Cables for a travelling robot lie in an energy chain, which rolls out between the two beams of the track. This part carries the chain over the first 1,600 mm.

- The chain is 200 mm wide and 60 mm high. With its cables it weighs up to 7 kg a metre, and it must not wander sideways off its path.
- As the robot travels, the chain's bend, of 150 mm radius, rolls along the part. Up to 1.9 m of chain then hangs free between the bend and the robot's carriage.
- Two level cross members, 80 mm wide, support the part. Their centres lie 265 and 1,135 mm from the track's start.
- Each member has two M4 threads, 114 mm either side of the chain's centre line.
- The next length begins at 1,600 mm and must not be touched.
- Chips and dust fall in; the workshop is dry.
- 60 a year.

A shallow channel guides the chain and stiffens itself, so I fold one from 1.5 mm galvanised sheet. The zinc saves painting.

The floor is 258.5 mm wide inside, which leaves 29 mm beside the chain. The M4 heads at ±114 mm stand 10.5 mm clear of it while it runs centred. If it drifts further it meets the heads, which are 4 mm high, before it meets a side, so its two ends must be lined up with the tray when it is fitted. The sides rise to 45 mm, so they hold the 60 mm chain in line without hiding it.

The longest free end reaches 424 mm past its cross member. It is loaded most when the chain's bend stands at its tip. The bend weighs 3.3 kg and carries half of the free 1.9 m, another 6.7 kg. With the tray's own 4 kg a metre that bends it with 45 N m, roughly 25 MPa in the folded section, which the sheet bears easily. No third support is needed.

The length is 1,598 mm, which leaves a millimetre at each end. Four slots, 5 mm wide and 9 mm long, take the M4 screws. Round 5 mm holes would leave half a millimetre of play all round. That is too little for a welded frame: its two members, 870 mm apart, may stand 2 mm out, and such holes make up only 1 mm. The slots lie along the tray and leave 2.5 mm either way at each member, so they make up 5 mm. The tray can slide 2.5 mm either way too, more than the millimetre at its end, so it must be set clear of the next length before its screws are tightened. Laser cutting and two folds finish the part.

The model, in FreeCAD:

```python
"""The first length of the chain's tray.

The part's origin is the middle of its length, 800 mm from the track's start, on the chain's centre line and the tray's underside.
The constants count x along the track from another point, 1,560 mm past its start.
"""

import FreeCAD as App
import Part
from FreeCAD import Vector

TRACK_START, END_OVERHANG, PITCH = -1560, 265, 870
STATIONS = 5  # cross members under the trays in each of the track's two modules
TRAY_LONG, TRAY_W, TRAY_H, TRAY_T = 1600, 260, 45, 1.5
TRAY_SLOT = (9, 5)  # length along the tray and width, for M4 screws in members that are welded up to 2 out


def trough(long, wide, bottom, top, radius):
    """A block along x with its two long bottom edges rounded."""
    block = Part.makeBox(long, wide, top - bottom, Vector(-long / 2, -wide / 2, bottom))
    edges = [e for e in block.Edges
             if abs(e.CenterOfMass.z - bottom) < 0.01 and abs(abs(e.CenterOfMass.y) - wide / 2) < 0.01]
    return block.makeFillet(radius, edges)


def slot(x, y, z, long, wide, high):
    """A round-ended slot along x, by its overall length."""
    r = wide / 2
    a = long / 2 - r
    p1, p2 = Vector(x - a, y - r, z), Vector(x + a, y - r, z)
    p3, p4 = Vector(x + a, y + r, z), Vector(x - a, y + r, z)
    wire = Part.Wire([
        Part.LineSegment(p1, p2).toShape(),
        Part.Arc(p2, Vector(x + a + r, y, z), p3).toShape(),
        Part.LineSegment(p3, p4).toShape(),
        Part.Arc(p4, Vector(x - a - r, y, z), p1).toShape(),
    ])
    return Part.Face(wire).extrude(Vector(0, 0, high))


stations = [TRACK_START + END_OVERHANG + k * PITCH for k in range(STATIONS)]
TRAY_SCREWS = [(x, s * 114) for x in stations for s in (-1, 1)]

start, end = TRACK_START, TRACK_START + TRAY_LONG
long = end - start - 2

# Sheet folded square, inside radius TRAY_T
outside = trough(long, TRAY_W + TRAY_T, 0, TRAY_H, 2 * TRAY_T)
inside = trough(long + 2, TRAY_W - TRAY_T, TRAY_T, TRAY_H + 1, TRAY_T)
tray = outside.cut(inside)

slots = [slot(x - (start + end) / 2, y, -1, *TRAY_SLOT, TRAY_T + 2)
         for x, y in TRAY_SCREWS if start < x < end]
tray = tray.cut(slots)

result = tray
Part.show(result)
```
